An argon plasma cleans two wafers side by side under a quartz window. Design the coil that drives it from the air side, at 13.56 MHz and 2 kW; 12 a year.

The datum is the centre of the window's upper face, z up. The wafers below cover x = ±212, y = ±100. Over the window stands an earthed aluminium housing, 480 x 240 mm inside and 56.5 mm high. Two insulating bushes with 8 mm bores pass its roof at x = -130 and x = -205, both at y = -30. Above them a matching network takes both coil ends at z = 78.5, in 8 mm sockets, and sends cooling water through the coil at up to 5.17 bar.

The coil should lie as close to the plasma as the window allows. Keep live turns at least 25 mm from each other and from the housing's walls.

The coil has to spread its field over both wafers from a flat space. It is a flat rectangular spiral of two turns lying directly on the window, so only the quartz separates it from the vacuum side. It reaches x = ±209 and y = ±89, close to the wafers' outline, and stays 31 mm from the housing's walls.

One lead starts inside the spiral and the other ends outside it. Both rise straight to the roof, so no turn crosses another and the whole coil stays in one layer. The closest turns are 35 mm apart on centres, 27 mm in the clear.

It is copper tube, 8 x 1 mm, to suit the bushes and sockets. At this frequency the current uses only the outer 0.02 mm, so the 6 mm bore is free for water. Pressure stresses the wall by 0.517 x 6 / 2 = 1.6 MPa.

It is bent from one length of about 1.9 m, so there is no joint to leak over the window. All nine bends have a 24 mm radius and need one tool.

CAD program (CadQuery, mm):

```python
"""Source coil. z = 0 is the middle of the flat turns' tube, 4 mm above the window's upper face."""

import cadquery as cq

WINDOW = (500, 260, 25)
HOUSE_H = 90
CUSHION_T = 0.5
WINDOW_TOP = CUSHION_T + WINDOW[2]
COIL_D = 8
COIL_WALL = 1
COIL_BEND = 24
COIL_LEADS = [(-130, -30), (-205, -30)]


def bent_tube(course, radius, d, wall):
    middle = cq.Wire.makePolygon([cq.Vector(*p) for p in course]).fillet(radius)
    start = cq.Vector(*course[0])
    section = cq.Plane(origin=start, normal=cq.Vector(*course[1]) - start)
    return cq.Workplane(section).circle(d / 2).circle(d / 2 - wall).sweep(middle)


def coil_course():
    """Two flat turns that lie on the window; both leads rise."""
    (x0, y0), (x1, y1), top = *COIL_LEADS, HOUSE_H - WINDOW_TOP + 10
    return [(x0, y0, top), (x0, y0), (150, y0), (150, 40), (-170, 40), (-170, -85), (205, -85), (205, 85), (x1, 85), (x1, y1), (x1, y1, top)]


COIL_COURSE = coil_course()

result = bent_tube(COIL_COURSE, COIL_BEND, COIL_D, COIL_WALL)
```
